When a centrifuge's lid shuts, two of these hooks swing in, draw it down about 3 mm against its seal and hold it there during the run. Measured from the pivot, a journal of 11.94 mm diameter and 5.26 mm length, the hook pulls on the lower edge of a window in the lid's strike, 57 mm up; the window is 11 mm wide and 22 mm high, the strike is 12.7 mm thick and centred 5 mm to one side, and a 5.94 mm drive pin sits 39 mm down and 8 mm to the other side when locked, then moves 16 mm across to turn the hook 23° clear. Each hook normally pulls about 20 N, but a burst rotor would strike the lid from below with a force still to be tested, so it should be as strong as the room allows; it works dry inside the housing, and we need 4,000 a year.

In a burst the hook must neither open nor turn back. Its bearing face touches the strike from 1.4 mm on one side of the pivot to 2.8 mm on the other, so the pull runs almost straight over the pivot and hardly turns it.

The nose's underside rises 5 mm toward the tip. It slips over a strike that still stands 3 mm high and draws it down as it swings.

The neck has to pass beside the strike, so it is loaded off centre. At 22 mm wide it yields at 355 / (1/106 mm² + 18 mm / 391 mm³) = 6.4 kN. S235 would give way at about 4.2 kN, so I use S355.

The outline is laser-cut from 4.76 mm plate, which leaves 0.5 mm of end play on the journal and 3 mm on each side in the window. Both holes are reamed, 12 and 6 mm, and about 9 mm of steel surrounds the pivot. The hook is zinc-plated.

The model, in build123d:

```python
"""Hook."""

from math import radians, sin, tan
from build123d import *

Z = Vector(0, 0, 1)
CUT = Mode.SUBTRACT
HEAVY = 4.76
PIVOT_D = 12
REACH = 57
THROW = 8
TAIL = 39


def at(point, way=Z):
    return Location(Plane(point, z_dir=way))


def rods(d, length, starts, way=Z, mode=Mode.ADD):
    with Locations(*[at(p, way) for p in starts]):
        Cylinder(d / 2, length, align=(Align.CENTER, Align.CENTER, Align.MIN), mode=mode)


def holes(d, depth, starts, way=Z):
    rods(d, depth, starts, way, CUT)


def outline(*corners):
    """A face through corners (x, y) or (x, y, radius)."""
    points, spans = [Vector(c[:2]) for c in corners], []
    for i, (p, c) in enumerate(zip(points, corners)):
        a, b = ((points[k % len(points)] - p).normalized() for k in (i - 1, i + 1))
        r, half = sum(c[2:]), radians(a.get_angle(b)) / 2
        spans.append((p + a * r / tan(half), p + (a + b).normalized() * r * (1 / sin(half) - 1), p + b * r / tan(half)) if r else (p,))
    edges = [Edge.make_three_point_arc(*s) for s in spans if len(s) == 3]
    edges += [Edge.make_line(s[-1], t[0]) for s, t in zip(spans, spans[1:] + spans[:1])]
    face = Face(Wire(edges))
    return face if face.normal_at().Z > 0 else -face


def prism(face, plane, start, end, mode=Mode.ADD, taper=0):
    """Extrudes a face between two levels over a plane. On SIDE the face is in (x, z) and the levels are y."""
    way = -plane.z_dir if plane is SIDE else plane.z_dir
    faces = (Pos(way * start) * (plane * face)).faces()
    way *= 1 if end > start else -1
    extrude([f if f.normal_at().dot(way) > 0 else -f for f in faces], abs(end - start), way, taper=taper, mode=mode)


SIDE = Plane.XZ
PLAN = Plane.XY

with BuildPart() as hook:
    prism(outline((14, REACH + 5, 1), (10, REACH + 16, 4), (-24, REACH + 16, 10), (-34, 50, 20), (-16, 0, 20), (-THROW - 9, -TAIL - 9, 7),
                  (-THROW + 8, -TAIL - 9, 7), (17, 4, 15), (-6, 30, 10), (-6, REACH, 3), (4, REACH, 5)), PLAN, 0, HEAVY)
    holes(PIVOT_D, HEAVY, [(0, 0)])
    holes(6, HEAVY, [(-THROW, -TAIL)])

result = hook.part
```
